Four plain bearings a vehicle, 48 a year, for the bending joint of two underwater wrists.

The wrist's aluminium fork has two cheeks, each 9.5 mm thick with a 20 mm hole, and is 40 mm wide outside. It turns between two arm plates 41 mm apart, on a stainless pin of 15.95 mm. One bearing goes into each cheek, flush with the inner face, and must stay there by itself. It should also keep the cheek from rubbing on the arm plate.

The joint swings slowly through about 97 degrees. In work the pin presses with up to 6.9 kN, from 140 bar in the joint's 25 mm cylinder. At worst it presses with 8.6 kN, when a load from outside forces the shut cylinder up to its relief valves' 175 bar. Both cheeks share the load. There is seawater and no grease, and the stainless pin mustn't touch the fork.

Phenolic laminate runs wet without grease and doesn't conduct, so it serves as bearing and as insulator between pin and fork. It is turned and bored in one chucking, which keeps the wall even, and then parted off.

The outside is 20.06 mm, a press fit in the 20 mm hole. Pressing closes the bore by about as much, so I bore it to 16.12 mm. That leaves about 0.11 mm of play on the pin.

The length is 9.9 mm, which is 0.4 mm more than the cheek. The extra stands out toward the arm plate as a thrust face. Across both cheeks that makes 40.8 mm in a 41 mm gap, so the wrist has 0.2 mm of side play and no metal rubs.

In work each bush carries 3,450 N over about 16 x 9.3 mm, or 23 MPa, at slow speed. At the relief valves' pressure it carries 4,300 N, or 29 MPa, which is still far below the laminate's crushing strength of well over 100 MPa. Chamfers lead it into its seat and the pin into its bore.

CAD program (OpenSCAD, mm):

```openscad
// Cheek bush.

$fn = 96;

TIGHT = 0.06;
PIN_D = 16;
BUSH_D = 20;
BUSH_BORE = PIN_D + 2 * TIGHT;  // pressing a bush in closes its bore by TIGHT
SLOT = 21;
LINK_W = 40;
PROUD = 0.8;
BORE_CHAMFER = 0.3;
RIM_CHAMFER = 0.5;

length = (LINK_W - SLOT + PROUD) / 2;

// Half the section of a bush, centred on its length
module section(bore, d, length) {
    ri = bore / 2;
    ro = d / 2;
    h = length / 2;
    polygon([
        [ri, -h + BORE_CHAMFER],
        [ri + BORE_CHAMFER, -h],
        [ro - RIM_CHAMFER, -h],
        [ro, -h + RIM_CHAMFER],
        [ro, h - RIM_CHAMFER],
        [ro - RIM_CHAMFER, h],
        [ri + BORE_CHAMFER, h],
        [ri, h - BORE_CHAMFER]
    ]);
}

rotate_extrude()
    section(BUSH_BORE, BUSH_D + TIGHT, length);
```
